- First pinion of a small servo's gear train, fixed to the motor shaft for life.
- Shaft: 1 mm, with a straight knurl 1.04 mm across, 1.3 mm long, ending 0.2 mm below the tip. Datum: the shaft's tip.
- Mating wheel: acetal, 33 teeth, module 0.3, 20°, shifted in by half a module; centre distance 6.15 mm. Its face reaches from the datum to 1 mm below it.
- Required ratio 33:8.
- The motor goes in with the pinion fitted, through a 3.55 mm hole. A ceiling lies 0.2 mm above the datum, and the motor's fixed bearing nose 1.7 mm below it.
- 2.25 mN m at stall, 20,000 rpm, both at the highest supply of 6 V; both directions; greased.
- 30,000 a year.

The ratio fixes eight teeth. Unshifted, they would be undercut, so they are shifted out by half a module to match the wheel, and thinned by 0.02 mm for backlash. The tips are turned to 3.2 mm instead of the full 3.3, which keeps a land on each tooth. They pass the 3.55 mm hole.

The load is small: 2.25 mN m / 1.2 mm = 1.9 N. Free-cutting brass C360 carries it easily, runs well against acetal, and is turned and hobbed from rod without hardening.

The bore is 1.0 mm, held to +0.02/0, so the 1.04 mm knurl bites into it by 0.01 to 0.02 mm a side. Between bore and tooth root 0.47 mm of brass remains. A length of 1.5 mm covers the wheel's face and gives the knurl more grip, and leaves 0.2 mm to the motor's nose. The lower end of the bore is countersunk for the shaft, and the upper tooth ends are chamfered so that the wheel slides into mesh.

CAD program (CadQuery, mm):

```python
"""Motor pinion. Its lower end is at z = 0; its upper end, at z = 1.5, is level with the shaft's tip, the datum."""

from math import acos, cos, degrees, radians, sin, tan
import cadquery as cq

MODULE = 0.3
PRESSURE_ANGLE, BACKLASH = 20, 0.02  # the backlash comes off the thickness of each tooth
SMALL_TEETH = 8
SMALL_SHIFT = 0.5
SMALL_TIP = 3.2  # turned a little short, so that the teeth keep a land
MOTOR_PINION_L = 1.5
WHEEL_CHAMFER = 0.15
MOTOR_SHAFT_D = 1


def polar(r, angle):
    return r * cos(radians(angle)), r * sin(radians(angle))


def gear_outline(teeth, shift, outside, backlash=0):
    """Involute spur teeth, one of them at +x."""
    pitch, tip = MODULE * teeth / 2, outside / 2
    root, base = pitch - MODULE * (1.25 - shift), pitch * cos(radians(PRESSURE_ANGLE))
    thickness = MODULE * (radians(90) + 2 * shift * tan(radians(PRESSURE_ANGLE))) - backlash

    def involute(r):
        return tan(acos(base / r)) - acos(base / r)

    def half(r):
        return degrees(thickness / (2 * pitch) + involute(pitch) - involute(r))

    start, step = max(root, base), 360 / teeth
    middle = (start + tip) / 2
    outline = cq.Workplane("XY").moveTo(*polar(root, -half(start)))
    for k in range(teeth):
        a = k * step
        if root < base:
            outline = outline.lineTo(*polar(base, a - half(base)))
        outline = (
            outline
            .threePointArc(polar(middle, a - half(middle)), polar(tip, a - half(tip)))
            .threePointArc(polar(tip, a), polar(tip, a + half(tip)))
            .threePointArc(polar(middle, a + half(middle)), polar(start, a + half(start)))
        )
        if root < base:
            outline = outline.lineTo(*polar(root, a + half(base)))
        outline = outline.threePointArc(polar(root, a + step / 2), polar(root, a + step - half(start)))
    return outline.close()


def tooth_lead_in(outside, z, way):
    """The ring that chamfers the teeth's ends at z; way is 1 at their lower end and -1 at their upper."""
    tip = outside / 2
    return (
        cq.Workplane("XZ")
        .polyline([(tip - WHEEL_CHAMFER, z), (tip + WHEEL_CHAMFER, z), (tip + WHEEL_CHAMFER, z + 2 * way * WHEEL_CHAMFER)])
        .close()
        .revolve(360, (0, 0, 0), (0, 1, 0))
    )


teeth = SMALL_TEETH
shift = SMALL_SHIFT
outside = SMALL_TIP
length = MOTOR_PINION_L
bore = MOTOR_SHAFT_D

result = (
    gear_outline(teeth, shift, outside, backlash=BACKLASH)
    .extrude(length)
    .cut(tooth_lead_in(outside, length, -1))
    .faces("<Z")
    .workplane(origin=(0, 0, 0))
    .cskHole(bore, bore + 2 * WHEEL_CHAMFER, 90)
)
```
